Design the bearing for the ends of a steel tube roller that turns on a fixed, zinc-plated 10 mm bolt. Measured from the tube's end face, the seat is 14.5 mm across at the mouth, narrows by half a degree per side and is 26 mm deep, with a 0.5 mm lead-in at 45 degrees; the tube is 19.05 mm outside. A painted steel plate stands 3.1 mm from the end face, and the bearing must keep the tube off it while leaving at least 0.5 mm of play. One bearing may carry 6.9 kN across the bolt at 50 rpm, and the bolt flexes under that load. It is greased once, then lives in mud and water without a seal. The guide it belongs to is cheap and uses eight, which makes 400,000 a year.

Slow turning, one greasing and a very large number point to a moulded plain bush. PA6 slides well on the bolt and cannot rust. A 25 mm shank brings the mean pressure to 6,900 / (10 × 25) = 28 MPa, high for nylon but at slow speed; the edges will bed in.

The shank is 14.6 mm across at the flange, 0.1 mm over the seat, and its half-degree draft matches the seat's taper. A 2.5 mm flange of the tube's diameter leaves 0.6 mm to the plate. The 0.4 mm radius under it fits inside the tube's lead-in.

The bore is 10.45 mm at a waist half-way along, where two mould pins meet, and opens to 10.7 mm at the mouths. That gives draft both ways and lets the bolt flex. The 0.45 mm of play is generous because pressing in, plating and water all use some of it up. Chamfers of 0.4 mm lead in the bolt and the shank. The shank's wall stays between 1.7 and 2 mm, so it cools evenly.

The part in OpenSCAD (millimetres):

```openscad
// Bush. The flange stands on z = 0, and the shank points down into the tube.

$fn = 96;

TUBE_D = 19.05;  // 3/4 in drawn tube
SEAT_D = 14.5;  // at the mouth; it follows the draft of the bush
BUSH_FLANGE = 2.5;
BUSH_SHANK = 25;
BUSH_TIGHT = 0.1;
BUSH_PLAY = 0.45;  // at the waist of the bore, before pressing in, plating and swelling in the wet; the draft each way leaves the bolt room to flex
BUSH_LEAD = 0.4;
BUSH_ROOT = 0.4;  // under the flange
DRAFT = 0.5;  // degrees
AXLE_D = 10;
TAPER = tan(DRAFT);
BUSH_WAIST = (BUSH_FLANGE - BUSH_SHANK) / 2;  // where the two pins of the mould meet

seat = (SEAT_D + BUSH_TIGHT) / 2;
waist = (AXLE_D + BUSH_PLAY) / 2;
mouth = waist + (BUSH_FLANGE - BUSH_WAIST) * TAPER;

module bush() {
    rotate_extrude()
        // the root is the only inner corner
        offset(r = -BUSH_ROOT) offset(delta = BUSH_ROOT)
            polygon([
                [waist, BUSH_WAIST],
                [mouth - BUSH_LEAD * TAPER, -BUSH_SHANK + BUSH_LEAD],
                [mouth + BUSH_LEAD, -BUSH_SHANK],
                [seat - BUSH_SHANK * TAPER - BUSH_LEAD, -BUSH_SHANK],
                [seat - (BUSH_SHANK - BUSH_LEAD) * TAPER, -BUSH_SHANK + BUSH_LEAD],
                [seat, 0],
                [TUBE_D / 2, 0],
                [TUBE_D / 2 - BUSH_FLANGE * TAPER, BUSH_FLANGE],
                [mouth + BUSH_LEAD, BUSH_FLANGE],
                [mouth - BUSH_LEAD * TAPER, BUSH_FLANGE - BUSH_LEAD],
            ]);
}

bush();
```
